This is the main piece of a toy robot's right arm, posed by hand and seen mostly from outside. Datum: shoulder axis, with distances outward from the torso's shoulder face.

- A separate cover fills the inner side of the upper arm, from 3.3 to 6.6 mm out, and its round boss at the shoulder reaches in to 0. It is cemented on and has a pocket for a locating tongue, 1.9 mm deep. It ends at the elbow.
- The shoulder peg ends 5.3 mm out. A 2.3 × 8 mm screw enters it from outside, its head seated 7.9 mm out.
- Elbow 24 mm forward of the axis and 8 mm below it. It doesn't bend.
- The hand is an open claw for a 5 g accessory. Reach from the axis at most 56 mm.
- Swing about 62°, ending against the running gear below and the ear above.
- It falls with the toy from 0.75 m.
- Glossy black, no sink marks; 100,000 a year.

The arm is moulded in ABS and parted on its middle plane, so elbow, wrist and claw, all rings or barrels across the arm, draft away to both sides without a slide. The upper arm's edge, its tongue and 3.6 mm deep hollow, and the forearm's sides have 1° too: straight ones would scuff the gloss as the arm leaves the mould, and a straight hollow would grip its core.

Only the outer half of the upper arm is here, 3.3 mm thick. On its inner face a 1.8 mm tongue enters the cover and gives the cement some area. From the elbow on, the arm is one piece, so no joint lies where the claw gets knocked.

Thick places are hollowed to prevent sink marks. The upper arm keeps a 1.5 mm outer wall under its cover, and the 5.4 mm forearm is cored from the hidden side to 1.8 mm.

The claw is a ring, 15.2 mm outside with a 10 mm bore, open by about 7 mm. The bore runs on through the wrist's barrel and the forearm's end: a whole barrel would stand in it and leave only 4.5 mm free, and whatever fits in there slips out through the mouth. An accessory with a round grip of 10.1 mm is pushed in from the side; the claw springs open a little to hold it, and the mouth is too narrow to let it out. The wrist has no hole of its own, as one of 3.9 mm would break into the bore. The shoulder boss has a stepped recess that seats the screw's head.

The model, in FreeCAD:

```python
"""Right arm, drawn as the left one and mirrored.

The x axis is the shoulder axis, and x = 0 is the toy's middle: the torso's shoulder face lies at x = -39.2, and outward is -x. Forward is -y, up is +z.
"""

import math
import FreeCAD as App
import Part
from FreeCAD import Vector

WALL = 1.5
DRAFT = 1  # degrees
LEAN = math.tan(math.radians(DRAFT))  # by which a drafted face gives way over 1 mm
X = Vector(1, 0, 0)
CLEAR = 2.5
ARM_X, ARM_T, ARM_R = 45.8, 6.6, 8.7
ELBOW, ELBOW_R, WRIST, WRIST_R, CLAW, CLAW_R = (-24.3, -7.9), 5.1, (-41, -5), 3.8, (-44.3, -4.5), (5, 7.6)
TONGUE_END, ARM_CORED = -11, (-18.3, -8.2)  # the tongue that carries the elbow into the cover, and the hollow in it
FOREARM_T, FOREARM_CORED = 5.4, (-36.8, -29.8)
ARM_SEAT = 47.1


def block(x, y0, y1, z0, z1, length):
    """A block on a rectangle across the x axis, which narrows by the draft over its length."""
    wires = []
    for h, k in ((0, 0), (length, abs(length) * LEAN)):
        corners = [Vector(x + h, y0 + k, z0 + k), Vector(x + h, y1 - k, z0 + k),
                   Vector(x + h, y1 - k, z1 - k), Vector(x + h, y0 + k, z1 - k)]
        wires.append(Part.makePolygon(corners + corners[:1]))
    return Part.makeLoft(wires, True, True)


def drafted(corners, half_t, lean):
    """A prism on a counter-clockwise convex polygon across the x axis, drafted both ways from its middle."""
    wires = []
    for h in (-half_t, 0, half_t):
        points = []
        for a, b, c in zip(corners[-1:] + corners[:-1], corners, corners[1:] + corners[:1]):
            m, n = X.cross(b - a), X.cross(c - b)  # inward from the two sides at the corner
            m.normalize()
            n.normalize()
            points.append(b + X * h + (m + n) * (abs(h) * lean / (1 + m.dot(n))))
        wires.append(Part.makePolygon(points + points[:1]))
    return Part.makeLoft(wires, True, True)


def slot(middle, reach, r):
    """The outline of a slot across the x axis; reach leads from its middle to the centre of one end."""
    a, b = middle - reach, middle + reach
    along = reach * (r / reach.Length)
    aside = X.cross(along)
    return Part.Wire([Part.LineSegment(a - aside, b - aside).toShape(),
                      Part.Arc(b - aside, b + along, b + aside).toShape(),
                      Part.LineSegment(b + aside, a + aside).toShape(),
                      Part.Arc(a + aside, a - along, a - aside).toShape()])


def turned(at, way, profile):
    """A solid of revolution from corners (radius, height)."""
    corners = [at + way * h + Vector(0, -r, 0) for r, h in profile]
    return Part.Face(Part.makePolygon(corners + corners[:1])).revolve(at, way, 360)


def peg(at, way, d, length, draft):
    """A boss or a hole, d across at its start, which narrows by the draft; a negative draft widens it."""
    end = d / 2 - length * math.tan(math.radians(draft))
    return turned(at, way, [(0, 0), (d / 2, 0), (end, length), (0, length)])


def upper_arm_loft(*levels):
    """A solid through the upper arm's outline at some levels: distance outward from the middle plane, and inset."""
    wires = []
    for h, k in levels:
        x, r, end = ARM_X + h, ARM_R - k, ELBOW[0] - 1 + k
        top, bottom = (Vector(x, r * math.cos(math.radians(a)), r * math.sin(math.radians(a))) for a in (128, -77))
        upper, lower = Vector(x, end, -4.6 - 0.7 * k), Vector(x, end, -11.6 + k)
        wires.append(Part.Wire([Part.Arc(top, Vector(x, -13, 1.5 - 1.17 * k), upper).toShape(),
                                Part.LineSegment(upper, lower).toShape(),
                                Part.Arc(lower, Vector(x, -10.2, -10.9 + k), bottom).toShape(),
                                Part.Arc(bottom, Vector(x, r, 0), top).toShape()]))
    return Part.makeLoft(wires, True, True)


def upper_arm_half():
    """The outer half of the upper arm, drafted and bevelled."""
    bevel = 1.9
    edge = ARM_T / 2 - bevel
    return upper_arm_loft((0, 0), (edge, edge * LEAN), (ARM_T / 2, edge * LEAN + bevel))


def tongue():
    """The tongue on the inner face of the upper arm, drafted toward its pocket in the cover."""
    return upper_arm_loft((0, 2), (-1.8, 2 + 1.8 * LEAN)).common(block(ARM_X + 1, -40, TONGUE_END, -20, 20, -4))


def barrel(at, bore, r, half_w, bevel):
    """A bevelled ring across the arm, drafted both ways from its middle."""
    lean = half_w * LEAN
    side = [(bore + lean * bool(bore), half_w), (r - lean - bevel, half_w), (r - lean, half_w - bevel)]
    return turned(Vector(ARM_X, *at), X, [(bore, 0), *side, (r, 0), *((q, -h) for q, h in reversed(side))])


def make_forearm():
    corners = [(WRIST[0] + 0.5, -0.9), (WRIST[0] + 0.5, -8.3), (ELBOW[0] - 1.5, -11.5), (ELBOW[0] - 1.5, -3.2)]
    forearm = drafted([Vector(ARM_X, y, z) for y, z in corners], FOREARM_T / 2, LEAN)
    edges = [e for e in forearm.Edges if e.Length > 12 and abs(e.CenterOfMass.x - ARM_X) > 1]  # not the parting line
    forearm = forearm.makeChamfer(1.9, edges)

    # cored from the inner side
    (y0, y1), slope = FOREARM_CORED, (ELBOW[1] - WRIST[1]) / (ELBOW[0] - WRIST[0])
    middle = Vector(ARM_X - FOREARM_T / 2, (y0 + y1) / 2, -5.9)
    half = (y1 - y0) / 2 - 1.5
    reach = Vector(0, half, slope * half)
    depth = FOREARM_T - 1.8
    core = Part.makeLoft([slot(middle, reach, 3.4 / 2), slot(middle + X * depth, reach, 3.4 / 2 - depth * LEAN)], True, True)
    return forearm.cut(core)


def make_left_arm():
    arm = upper_arm_half().fuse(tongue()).fuse(make_forearm()).removeSplitter()

    # the hollow of the upper arm, under its cover
    hollow = upper_arm_loft((WALL - ARM_T / 2, 3.1), (ARM_T / 2 - WALL, 3.1 + (ARM_T - 2 * WALL) * LEAN))
    arm = arm.cut(hollow.common(block(ARM_X - ARM_T / 2, *ARM_CORED, -20, 20, ARM_T)))

    arm = arm.fuse(barrel(ELBOW, 0, ELBOW_R, 5.4, 1.6)).removeSplitter()

    # the claw, still without its bore
    centre = Vector(ARM_X, *CLAW)
    mouth = [centre] + [centre + Vector(0, 14 * math.cos(math.radians(a)), 14 * math.sin(math.radians(a))) for a in (152, 197, 242)]
    claw = barrel(CLAW, 0, CLAW_R[1], 4.1, 1.2).cut(drafted(mouth, 5, -LEAN))
    arm = arm.fuse(claw).removeSplitter()

    arm = arm.fuse(barrel(WRIST, 0, WRIST_R, 5.5, 1.2)).removeSplitter()
    origin = Vector(0, 0, 0)
    arm = arm.fuse(turned(origin, X, [(0, ARM_SEAT), (7.25, ARM_SEAT), (7.2, 49.7), (5.7, 51.2), (0, 51.2)])).removeSplitter()
    arm = arm.cut(turned(origin, X, [(0, ARM_X), (CLEAR / 2, ARM_X), (CLEAR / 2, ARM_SEAT), (2.45, ARM_SEAT), (2.5, 47.9), (3.7, 47.9), (3.75, 48.6),
                                     (4.9, 48.6), (5, 51.2), (0, 51.2)]))
    for way in (X, X * -1):
        arm = arm.cut(peg(centre, way, 2 * CLAW_R[0], 6, -DRAFT))  # the claw's bore, through wrist and forearm too
        arm = arm.cut(peg(Vector(ARM_X, *ELBOW) + way * 1.2, way, 5.4, 5, -DRAFT))
    return arm.removeSplitter()


result = make_left_arm().mirror(Vector(0, 0, 0), X)
Part.show(result)
```
